A cargo drone's release hook holds a load of 1.47 kN by this link, which must swivel freely, fall out by its own weight when let go, and go back in at any angle. Heights are from the axis of the M10 shackle bolt at its lower end. The shackle's jaw is 32 mm wide, and the inside of its bow lies 76 mm below, of which the sling needs 30 mm. The link enters a 30.4 mm bore from 19 to 25 mm up, then a 24.4 mm guide. Two hardened pawls close to 9 mm from the axis; their toes start at 27.5 mm, and their tops, at about 33 mm, slope up outward by 10 degrees. Mud and rain; 1,000 a year.

Entry at any angle and a free swivel both call for a round part, so it is turned from bar, with one cross hole. The pawls are hard and slide under its head, so it is 420 stainless, hardened too.

The head is 24 mm across, 0.4 mm under its guide, and overlaps each pawl by 3 mm. Its underside has the pawls' 10 degree slope, which spreads the contact and lets the load push the pawls apart when they are freed. The neck is 17 mm, 0.5 mm clear of each toe. At 1,471 / 227 mm² it sees only 6.5 MPa, so the contact sets the size.

Above the head, a nose tapers by 4 mm a side over 11 mm and finds the bore. The 30 mm body fits the shackle's jaw with 1 mm a side. Its 12 mm hole leaves the bolt loose, and it ends 43 mm below the bolt, which leaves 33 mm for the sling.

The model, in CadQuery:

```python
"""Tang. Z runs up its axis, and the shackle bolt's axis lies at z = 117. Its nose finds the bore in the cup's floor, and the pawls shut under its head."""

import math
import cadquery as cq

CUP_LOW = 136
CUP_FLOOR = 6
TANG_D = 30
TANG_LOW = 74
SHACKLE_Z = 117
TANG_HEAD_D = 24
TANG_NECK_D = 17
TANG_HEAD_Z = 150
TANG_CONE = 10
TANG_NOSE = (4, 11)

CUP_INSIDE = CUP_LOW + CUP_FLOOR


def head_underside(radius):
    return TANG_HEAD_Z - (TANG_HEAD_D / 2 - radius) * math.tan(math.radians(TANG_CONE))


r, neck, shoulder, rim = TANG_HEAD_D / 2, TANG_NECK_D / 2, CUP_INSIDE - 1, TANG_HEAD_Z + 3
tang = (
    cq.Workplane("XZ")
    .polyline([(0, TANG_LOW), (TANG_D / 2 - 1, TANG_LOW), (TANG_D / 2, TANG_LOW + 1), (TANG_D / 2, shoulder - 1),
               (TANG_D / 2 - 1, shoulder), (neck, shoulder), (neck, head_underside(neck)), (r, TANG_HEAD_Z), (r, rim),
               (r - TANG_NOSE[0], rim + TANG_NOSE[1]), (0, rim + TANG_NOSE[1])])
    .close()
    .revolve(360, (0, 0, 0), (0, 1, 0))
)
shackle_hole = cq.Workplane("YZ", origin=(0, 0, SHACKLE_Z)).circle(12 / 2).extrude(TANG_D, both=True)

result = tang.cut(shackle_hole)
```
